After a stator is wound, each slot still has an open mouth and a free lane between two coils of different phases. This piece must close the first and fill the second, and it is pushed in endwise before varnishing. Measured from the shaft's axis along the middle of either neighbouring tooth, and square to it, the liner's lips end at 16.5 mm and the coils begin at 17.6 mm. The lips leave a mouth 2 mm wide. The coils leave a parallel lane 1.5 mm wide, which ends at the liner on the slot floor, at radius 24.4 mm. The slot's lined sides lean 15° from its middle line, and each lies 2.2 mm from the middle of its tooth. Over the end plates the coil window is 54 mm long. Coils run near 120 °C with peaks of about 310 V between phases. Yearly quantity: 240,000.

The two jobs give a T section. The head is about 1 mm thick and 4.4 mm at its widest, so it cannot fall through the 2 mm mouth. Its faces lean 15° to lie flat on the liner's lips and under the coils.

The stem is 1.3 mm wide at the head and 1.1 mm at the tip. That leaves at least 0.1 mm a side in the lane for pushing in, and the varnish fills the rest. It stops 0.1 mm short of the liner on the slot floor. At 54 mm the piece covers the whole coil window, so the phases are parted along the whole slot.

Flame-retardant PA6-GF30 insulates, and the glass keeps so thin a stem stiff while it is pushed. The mould parts at the head's widest edge, and the stem's taper is its draft.

CAD program (CadQuery, mm):

```python
"""Slot wedge. A T section along x; z runs out from the shaft's axis."""

import cadquery as cq
from math import cos, radians, sin, tan

MOULD_DRAFT = 0.75
TEETH = 12
SHEET_T = 0.5
SHEETS = 96
STACK_L = SHEETS * SHEET_T
STATOR_D = 56
TOOTH_W = 4
TOOTH_TIP = 16.3
YOKE = 3.4
FLOOR_R = STATOR_D / 2 - YOKE
CREEPAGE = 2.5  # liners and insulator plates stand so far beyond the stack
LINER_T = 0.2
SADDLE_H = 0.5
COIL_INNER = 17.6
COIL_OUTER = FLOOR_R - LINER_T
WEDGE_STEM, WEDGE_PLAY = 1.3, 0.1  # the wedge shuts the mouth, and its stem parts the two phases in the lane
WEDGE_TIP_R = COIL_OUTER - WEDGE_PLAY
HALF_PITCH = 180 / TEETH
LINER_L = STACK_L + 2 * CREEPAGE
COIL_WINDOW = (TOOTH_W + 2 * LINER_T, LINER_L + 2 * SADDLE_H)


def wedge_head():
    """Corners of the wedge's head, between the liner's lips and both coils: across the slot, and out from the shaft's axis."""
    turn = radians(HALF_PITCH)
    floor, roof, flank, lean = TOOTH_TIP + LINER_T, COIL_INNER - WEDGE_PLAY / 2, COIL_WINDOW[0] / 2 + 2 * WEDGE_PLAY, tan(turn)
    corners = ((floor, floor * lean), (floor, flank), (roof, flank), (roof, roof * lean))
    half = [(y * cos(turn) - x * sin(turn), x * cos(turn) + y * sin(turn)) for x, y in corners]
    return half + [(-across, out) for across, out in half[2:0:-1]]


WEDGE_SHOULDER_R = wedge_head()[2][1]

head = cq.Workplane("YZ").polyline(wedge_head()).close().extrude(COIL_WINDOW[1] / 2, both=True)
stem = (
    cq.Workplane("XY")
    .workplane(offset=WEDGE_SHOULDER_R)
    .rect(COIL_WINDOW[1], WEDGE_STEM)
    .extrude(WEDGE_TIP_R - WEDGE_SHOULDER_R, taper=MOULD_DRAFT)
)

result = head.union(stem)
```
